Each finger of a robot hand rides on a carriage, driven by a lead screw and guided by two rods. We need 4,000 a year.

Datum: the screw's axis, heights toward the fingertip. The rods lie 10 mm to each side at height 8, in plain bushes of 8 mm outside diameter. The bronze nut is 10 mm across and 16 mm long, with a flange at the end that faces the other carriage. It is pressed in with 0.04 mm of interference, and when the fingers close nothing else holds it. The finger's foot is 16 mm wide. It lands at height 14 and is held by an M4 screw, 18 mm from the flanged end.

The fingertip is loaded along the screw at height 57.5, with 70 N continuously and 140 N at peak. The carriage must not jam under that tilt. A 22 mm motor lies parallel, its axis 20.4 mm below the screw's. The housing leaves 35 mm of width. The finger may not twist on its seat.

Tilt governs this block. At peak the fingertip gives 140 x 57.5 = 8,050 Nmm, which the bushes take as a couple along their length. Over 28 mm that is about 290 N at each end, shared by two bushes. A shorter block would raise both the load and the friction.

The section is a plain rectangle, 31 x 23 mm, so the carriage is sawn from extruded 6061-T6 bar. Three through bores, 8, 8 and 10 mm, are reamed in one set-up, which keeps rods and screw parallel. Between nut and bush 3.8 mm of metal remain, and 1.5 mm outside each bush. The underside clears the motor by 1.9 mm.

Closing pulls the nut's flange away from the block, so the press alone drives the finger. With 0.04 mm of interference and 2.5 mm of wall under the nut, it grips with about 65 MPa on 503 mm². At a friction of 0.1 that holds about 3,300 N, against 140 N and the bushes' friction. A quarter of the interference would still hold 800 N.

A groove 16 mm wide and 1.5 mm deep holds the finger's foot square, so one screw is enough. Its M4 thread begins where the nut ends, and may run into the bore there.

CAD program (FreeCAD, mm):

```python
"""Carriage. The screw's axis runs along Y at z = 46, and Z points toward the fingertip, so CARRIAGE.top is the underside. The nut's flange bears on the face at y = 2."""

import FreeCAD as App
import Part
from FreeCAD import Vector


def prism(points, depth):
    wire = Part.makePolygon([*points, points[0]])
    return Part.Face(wire).extrude(Vector(0, depth, 0))


def bore(at, along, d, depth):
    """A reamed or tapped hole, from at along a direction."""
    return Part.makeCylinder(d / 2, depth, Vector(*at), Vector(*along))


DOWN = (0, 0, -1)


class SPINDLE:
    z = 46
    nut = 10


class GUIDE:
    x = 10
    z = 54
    bush = 8


class CARRIAGE:
    y = (2, 30)
    half = 15.5
    top = 38.5
    bottom = 61.5
    groove = 60


class FINGER:
    width = 16
    screw_y = 20


def carriage_holes():
    (y0, y1), way = CARRIAGE.y, (0, 1, 0)
    return [*(bore((x, y0, GUIDE.z), way, GUIDE.bush, y1 - y0) for x in (GUIDE.x, -GUIDE.x)),
            bore((0, y0, SPINDLE.z), way, SPINDLE.nut, y1 - y0),
            bore((0, FINGER.screw_y, CARRIAGE.groove), DOWN, 4, CARRIAGE.groove - SPINDLE.z - SPINDLE.nut / 2 + 0.5)]


c, half = CARRIAGE, FINGER.width / 2
profile = [(c.half, c.top), (c.half, c.bottom), (half, c.bottom), (half, c.groove),
           (-half, c.groove), (-half, c.bottom), (-c.half, c.bottom), (-c.half, c.top)]
carriage = prism([Vector(x, c.y[0], z) for x, z in profile], c.y[1] - c.y[0])
for hole in carriage_holes():
    carriage = carriage.cut(hole)

result = carriage
Part.show(result)
```
